- Grips three wires where they leave a board's plugs and go down into a turning tube, so that twist and weight don't pull on the plugs.
- Sits in a 17 mm hole, in a circuit board 1.6 mm thick or a 1.5 mm metal sheet.
- Datum: the hole's centre, on the board's underside.
- Power: two 2.2 mm wires, 5 mm apart, from a plug on the -x side that ends at x = -11.5.
- Data: one 2 mm wire, from a plug at 300° that ends 12.5 mm from the centre.
- Below: the tube's mouth, 11.8 mm wide, turns 2.1 mm under the board, up to a full turn each way.
- The plugs are already on the wires when this part is fitted.
- 2,000 a year.

With plugs already on, the wires can't be threaded through holes. They have to enter from the side, so each gets a slit that is open at the rim and ends where the wire should go down. Those ends lie at x = -3.5, y = ±2.5, and 3.5 mm out at 300°. The outermost wire then reaches 5.4 mm from the centre, inside the tube's 5.9 mm radius.

Each slit is 0.2 mm narrower than its wire. The shank is 17.4 mm in a 17 mm hole, so pushing it in closes the slits further and pinches the wires.

A 19 mm head, 1 mm thick, stops it on the board and stays clear of both plugs. Below, it stands out by only 1 mm, which leaves 1.1 mm to the turning tube. NBR is soft enough to grip without cutting the insulation, and compression moulding forms the slits with the rest.

CAD program (build123d, mm):

```python
"""Small grommet."""

from types import SimpleNamespace
from build123d import *

LARGE = SimpleNamespace(
    name="Large", dia=120, length=136, slant=23, slant_z=100, cap_round=8, cap_circle=103,
    branch_dia=118, branch_z=63, neck_x=65, face_x=69, ring=8.5, band=5,
    link_tube=75, link_wall=4, link_flange=114, link_thick=10, link_circle=102, link_screw=(5, 16), link_sink=3,
    neck=116, spigot=108, neck_bore=92, link_pilot=88, seam_screws=10, seam_screw=(4, 10), seam_screw_z=-7.9, pin_circle=98,
    gear_size=25, gear_dia=110, spline_dia=85, flex_dia=62, gear_ring_z=7, gear_top=28, gear_pilot=88, gear_seals=(65, 90),
    gear_circle=102, gear_screw=(4, 35), output_circle=77, output_screw=(4, 12),
    wave_web=(6, 11), wave_circle=28, wave_screw=(3, 10), tube_seal=(20, 35, 5), shaft_seal=(35, 47, 7),
    case_dia=92, case_hub=54, ledge=(33, 42), rim_z=69, deck=74, cap_pillar=85,
    stator_dia=80, stator_bore=55, stack=(39, 61), winding=5, rotor_bore=36,
    front=(35, 47, 7), rear=(30, 42, 7), rear_z=64, collar=39, shoulder=33.5, shaft_bore=22, shaft_relief=25,
    circlip=(28.6, 1.6, 1.5, 35), star_root=44, star_tip=60, code_ring=(34, 48), wire_tube=(20, 18),
    brake_washer=(41.5, 0.8), brake_waves=3, brake_squeeze=0.8, preload_strip=0.6, shim=42, tube_bearing=(20, 27, 4),
    board_dia=94, board_bore=24, bus_pairs=(7.5, -7.5), bus_inset=9, branch_can=(38, -19), can_turn=150, lane=5.5, phase_wire=2.2,
)
SMALL = SimpleNamespace(
    name="Small", dia=94, length=114, slant=25, slant_z=79, cap_round=7, cap_circle=77,
    branch_dia=92, branch_z=52, neck_x=52, face_x=55, ring=7, band=4,
    link_tube=60, link_wall=3, link_flange=90, link_thick=8, link_circle=78, link_screw=(4, 12), link_sink=2,
    neck=90, spigot=83, neck_bore=68, link_pilot=66, seam_screws=8, seam_screw=(3, 8), seam_screw_z=-6.9, pin_circle=74,
    gear_size=17, gear_dia=80, spline_dia=60, flex_dia=42, gear_ring_z=5, gear_top=21, gear_pilot=62, gear_seals=(44, 64),
    gear_circle=74, gear_screw=(3, 25), output_circle=54, output_screw=(3, 10),
    wave_web=(4.5, 8), wave_circle=20.5, wave_screw=(2.5, 8), tube_seal=(15, 28, 4), shaft_seal=(25, 35, 4),
    case_dia=64, case_hub=40, ledge=(25, 35), rim_z=50, deck=55, cap_pillar=70,
    stator_dia=52, stator_bore=33, stack=(30, 44), winding=3.5, rotor_bore=26,
    front=(25, 37, 7), rear=(20, 27, 4), rear_z=47, collar=29, shoulder=22.5, shaft_bore=16, shaft_relief=16,
    circlip=(19, 1.3, 1.2, 23.5), star_root=32, star_tip=45, code_ring=(24, 34), wire_tube=(15, 13),
    brake_washer=(28, 0.4), brake_waves=3, brake_squeeze=0.6, preload_strip=0.3, shim=28, tube_bearing=(15, 21, 4),
    board_dia=69, board_bore=17, bus_pairs=(0,), bus_inset=8, branch_can=(29.5, -11.5), can_turn=120, lane=3.5, phase_wire=1.6,
)
WALL = 4
O_GROOVE = (2, 1.15)
LEAD_IN = 0.5
BEARING_LIP = 1.5
STAR_H = 4.5
STAR_THICK = 2
PRESSURE_PLATE = 1.5
BRAKE_WASHER = 1.3
SHIM = 1
PILLAR = 12
SPACER = 8
BOARD_STANDOFF = 12
CARRIER = 2
PCB = 1.6
SPIDER = 4
SPIDER_LIP = 1
CODE_RING = 2
READ_GAP = 1.4
HUB_WALL = 4
SPIDER_H = PILLAR + CARRIER + SPACER + PCB
READER_H = (SPIDER_H - PCB, SPIDER_H + SPIDER)
BOARD_H = READER_H[1] + PCB + BOARD_STANDOFF
BUS_PITCH = 5
BUS_WIRE = 2.2
CAN_WIRE = 2
WIRE_PINCH = 0.2
CORES = {
    "48 V": ("bus", BUS_PITCH / 2, BUS_WIRE, "red rubber"), "0 V": ("bus", -BUS_PITCH / 2, BUS_WIRE, "black rubber"), "CAN": ("CAN", 0, CAN_WIRE, "blue rubber"),
    "second 48 V": ("second bus", BUS_PITCH / 2, BUS_WIRE, "red rubber"), "second 0 V": ("second bus", -BUS_PITCH / 2, BUS_WIRE, "black rubber"),
}
for s in (LARGE, SMALL):
    s.seam = s.ring + s.band
    s.seam_seal = s.spigot - 2 * O_GROOVE[0]
    s.pillar_circle = (s.case_dia + s.stator_dia) / 2
    s.brake_radius = s.star_tip / 2 + 2
    s.front_z = s.ledge[0] - s.front[2]
    s.seal_z = s.front_z - BEARING_LIP - s.shaft_seal[2]
    s.clip_z = s.deck + STAR_H + STAR_THICK + PRESSURE_PLATE + BRAKE_WASHER + SHIM
    s.groove_z = s.clip_z + s.circlip[2] - s.circlip[1]
    s.tube_bearing_z = s.deck + SPIDER_H + SPIDER_LIP
    s.ring_z = [s.deck + READER_H[0] - READ_GAP - CODE_RING, s.deck + READER_H[1] + PCB + READ_GAP]
    s.hub_dia = s.wire_tube[0] + 2 * HUB_WALL
    s.board_top = s.deck + BOARD_H + PCB
    s.tube_z = -s.seam + 1.5
    s.ledge_dia = s.dia - 2 * WALL - 1


def chamfered(profile):
    """Corners (diameter, z) or (diameter, z, chamfer) as plain (radius, z) points."""
    corners, points = [Vector(p[0] / 2, p[1]) for p in profile], []
    for k, (p, here) in enumerate(zip(profile, corners)):
        neighbours = (corners[k - 1], corners[(k + 1) % len(corners)])
        points += [here + (other - here).normalized() * p[2] for other in neighbours] if len(p) > 2 else [here]
    return [(p.X, p.Y) for p in points]


def section(profile):
    """The half section of a round piece."""
    with BuildSketch(Plane.XZ) as half:
        Polygon(*chamfered(profile), align=None)
    return half.sketch


def board_sockets(s):
    """Each socket of a drive board: its kind, and the middle of its mouth on the board, with x pointing out of it."""
    edge, hole = s.board_dia / 2, s.board_bore / 2
    mouth = lambda x, y, turn: Pos(x, y, 0) * Rot(0, 0, turn)
    sockets = {}
    for bus, turn, y in zip(("bus", "second bus"), (0, 90), s.bus_pairs):
        sockets[f"centre {bus}"] = ("Bus", Rot(0, 0, turn) * mouth(-hole - 9.5, 0, 0))
        sockets[f"branch {bus}"] = ("Bus", mouth(edge - s.bus_inset, y, 0))
    return sockets | {
        "motor": ("Motor", mouth(0, edge - 8, 90)),
        "centre CAN": ("Signal", Rot(0, 0, s.can_turn) * mouth(-hole - 6, 0, 0)),
        "branch CAN": ("Signal", mouth(*s.branch_can, 0)),
        "brake": ("Brake", mouth(5 - edge, 12, 180)),
        "motor encoder": ("Encoder", mouth(-5.5, 3.5 - edge, -90)),
        "output encoder": ("Encoder", mouth(5.5, 3.5 - edge, -90)),
        "thermistor": ("Sensor", mouth(11.5, edge - 5, 90)),
    }


def cores_of(s):
    return [core for core, (use, *_) in CORES.items() if f"centre {use}" in board_sockets(s)]


def centre_lane(s, core):
    """Where a core goes down through the grommet, with x pointing back to its plug."""
    use, across, *_ = CORES[core]
    return Rot(0, 0, board_sockets(s)[f"centre {use}"][1].orientation.Z + 180) * Pos(s.lane, -across, 0)


s = SMALL

shank, head = s.board_bore + 2 * WIRE_PINCH, s.board_bore + 2
with BuildPart() as piece:
    revolve(section([(0, -1), (shank, -1, LEAD_IN), (shank, PCB), (head, PCB), (head, PCB + 1), (0, PCB + 1)]), Axis.Z)
    with BuildSketch(Plane.XY.offset(-1)):
        for core in cores_of(s):
            with Locations(centre_lane(s, core) * Pos(head / 2, 0)):
                SlotCenterToCenter(head, CORES[core][2] - WIRE_PINCH)
    extrude(amount=PCB + 2, mode=Mode.SUBTRACT)

result = piece.part
```
